Four solvent bottles and a waste can on a chromatography instrument need caps, 4,000 a year, that a gloved hand closes with 1.5 Nm while the line through the cap stands still. Heights count from the neck's rim: the neck has a GL45 thread, 45 mm by 4 mm pitch, a bore of at least 30 mm and a collar 23.5 mm below, and an O-ring 3.5 mm thick, 39 mm in mean diameter, seals on the rim. The line and a level sensor sit on a holder whose plate rests 5.5 mm above the rim; its four sprung fingers, 25.6 mm across, reach down through the cap, and their beads, 26.9 mm across, hook under an edge 5 mm below the rim. Vapours of water, ethanol, methanol, heptane and ethyl acetate reach the cap at 15 to 32 °C.

If the line turned with the cap, it would twist at every closing. So the cap has a smooth sleeve of 26 mm bore in its middle, in which the holder's fingers turn. The beads catch 0.45 mm under its lower end. Outside, the sleeve measures at most 29.5 mm and enters even a 30 mm neck.

PPS with 40% glass resists the solvents and stays stiff under thread load. It is injection moulded, with an unscrewing core for the thread.

The O-ring lies in a groove 3.75 mm wide at its floor, which stands 2.9 mm above the rim when closed. That squeezes the 3.5 mm ring by 17%. The ridges beside the groove keep it over the rim and stay 0.9 mm clear of the rim. The inner one also holds it in an open cap: the ring measures 39 - 3.5 = 35.5 mm inside, so with a ridge of 35.3 mm outside it could drop out whenever a bottle is refilled. This ridge therefore measures 36.2 mm at the groove's floor and 36 mm at its lower edge, which stretches the ring by up to 2% and so holds it. That leaves the groove (43.7 - 36.2) / 2 = 3.75 mm at its floor, and its 3.75 x 2.9 = 10.9 mm² have room for the ring's 9.6 mm².

For gloves, a flange 60 mm across tops twelve tapering ribs: 1.5 Nm / 28 mm = 54 N at half their height. The skirt ends 20.7 mm below the rim, 2.8 mm short of the collar, so that the cap seats on the seal alone.

CAD program (build123d, mm):

```python
"""Bottle cap."""

from build123d import *

NECK_D = 45
NECK_H = 20.7
SEAL_GAP, SEAL_LAND, CAP_TOP, CAP_HOLE, SLEEVE_END = 2.9, 0.9, 5.5, 26, -5


def spin(points, mode=Mode.ADD):
    """An outline of (r, z), revolved about z."""
    revolve(Plane.XZ * outline(points), Axis.Z, mode=mode)


def outline(points):
    with BuildSketch() as sketch:
        with BuildLine():
            Polyline([p[:2] for p in points], close=True)
        make_face()
        for u, v, r in (p for p in points if len(p) == 3):
            fillet(sketch.vertices().sort_by_distance((u, v, 0))[0], r)
    return sketch.sketch


r, hole = NECK_D / 2, CAP_HOLE / 2
with BuildPart() as rib:
    for z, reach, width in ((-NECK_H, 26.3, 2.6), (-2, 29.8, 3.6)):
        with BuildSketch(Plane.XY.offset(z)):
            Polygon((r + 1, -width * 0.8), (reach, -width / 3), (reach, width / 3), (r + 1, width * 0.8), align=None)
    loft()
with BuildPart() as part:
    spin([(r, -NECK_H), (25.6, -NECK_H), (25.9, -2), (30, -2), (30, 0), (25.9, 0), (25.7, CAP_TOP, 2),
          # a sleeve for the holder's fingers, and the O-ring's groove, whose inner ridge stretches the ring and so holds it
          (hole + 0.1, CAP_TOP, 0.8), (hole, SLEEVE_END), (14.6, SLEEVE_END), (14.75, SEAL_GAP), (16.2, SEAL_GAP), (16.3, SEAL_LAND), (18, SEAL_LAND),
          (18.1, SEAL_GAP), (21.85, SEAL_GAP), (21.9, SEAL_LAND), (r, SEAL_LAND)])
    with PolarLocations(0, 12):
        add(rib.part)

result = part.part
```
